- Closes a hand opening in the side of a robot's elbow, through which a fitter reaches a drive belt and two cable plugs.
- Datum: the middle of the opening, on its machined face.
- The opening is 116 × 76 mm with 12 mm corners. The flat face round it is 106 mm high, and reaches 76 mm from the middle at one end and 68 mm at the other.
- Four M4 threads at 116 × 88 mm, through a 6.5 mm wall.
- A sheet guard covers the whole side, 31.5 mm out from the face. Cables lie just inside the opening.
- It has to keep fingers and loose leads off the belt. It bears no load and needn't seal.
- Opened only to check the belt or reach the plugs. Indoors. 300 a year.

With no load and no seal, a flat plate is enough. I laser-cut it from 2 mm S235, with no bends.

At 136 × 100 mm it overlaps the opening by 10 mm at the ends and 12 mm above and below, and still lies wholly on the machined face. The four 4.5 mm holes are near the corners, 10 mm from the ends and 6 mm from the long edges.

Hands work here and cables lie just inside, so nothing sharp may remain. The corners have a 5 mm radius, and the plate is tumbled before it is zinc-plated. Low button-head screws hold it. Plate and heads together take up little more than 4 mm of the 31.5 under the guard.

The part in CadQuery (millimetres):

```python
"""Belt lid."""

import cadquery as cq

CLEAR = {3: 3.4, 4: 4.5, 5: 5.5, 6: 6.6, 8: 9, 10: 11, 12: 13.5}  # clearance holes
LID = (136, 100)
LID_RIM = (10, 12)
THIN = 2

LID_SCREWS = (LID[0] - 2 * LID_RIM[0], LID[1] - LID_RIM[1])

lid = (
    cq.Workplane("XY")
    .rect(*LID)
    .extrude(THIN)
    .edges("|Z")
    .fillet(5)
    .faces(">Z")
    .workplane(origin=(0, 0, THIN))
    .rect(*LID_SCREWS, forConstruction=True)
    .vertices()
    .hole(CLEAR[4])
)

result = lid
```
